Join a thruster's hanger to the foam-filled wing above it, on a vehicle that works in sea water. The wing's underside is flat and has four M8 inserts, 76 mm to either side of the centreline. The hanger's top is a flat face 20 mm wide on the centreline with three M6 threads; taking the foremost as zero, the others lie 63 and 126 mm aft, and the inserts at 40 mm forward and 131 mm aft. The thruster section weighs 9 kg. A knock can push it sideways with 250 N, 173 mm below the wing and 458 mm aft of the zero point. The hull leaves 120 mm on either side of the centreline. Five are made a year.

Foam holds inserts poorly if they are crowded, so the plate spreads a narrow hanger's load over four of them. The knock tips the hanger with 250 × 0.173 = 43 N m, which is 142 N of pull on each of two bolts 152 mm from the other pair. It also twists the plate flat on the wing, with some 225 N of shear a bolt; with the sideways push itself, 63 N a bolt, the aft two carry some 275 N each.

I cut it from 8 mm 6061 by laser, 205 × 184 mm with 14 mm corners. Bending beside the hanger stays near 11 MPa. The thickness also takes the full countersinks of the three M6 screws, which go in from above: their heads must lie flush, since that face seats on the wing.

The M8 bolts come from below through 9 mm holes. Two slots of 110 × 36 mm between hanger and bolts save 0.16 kg. Once cut and countersunk, the plate is anodised, as bare aluminium would pit in sea water round stainless screws.

The model, in CadQuery:

```python
"""Support plate. x runs aft, with the foremost M6 screw at 1746; z runs up, with the wing's underside at 8."""

import cadquery as cq

SUPPORT_X, SUPPORT_W, SUPPORT_T, SUPPORT_BOLTS = (1690, 1895), 184, 8, [(x, y) for x in (1706, 1877) for y in (-76, 76)]
HANGER_SCREW_X = (1746, 1809, 1872)

CLEAR = {3: 3.4, 4: 4.5, 5: 5.5, 6: 6.6, 8: 9}

plate = (
    cq.Workplane("XY")
    .center(sum(SUPPORT_X) / 2, 0)
    .rect(SUPPORT_X[1] - SUPPORT_X[0], SUPPORT_W)
    .extrude(SUPPORT_T)
    .edges("|Z")
    .fillet(14)
    .faces(">Z")
    .workplane(origin=(0, 0, 0))
    .pushPoints(SUPPORT_BOLTS)
    .hole(CLEAR[8])
    .pushPoints([(sum(SUPPORT_X) / 2, side * 52) for side in (-1, 1)])
    .slot2D(110, 36)
    .cutThruAll()
    .pushPoints([(x, 0) for x in HANGER_SCREW_X])
    .cskHole(CLEAR[6], 13.5, 90)
)

result = plate
```
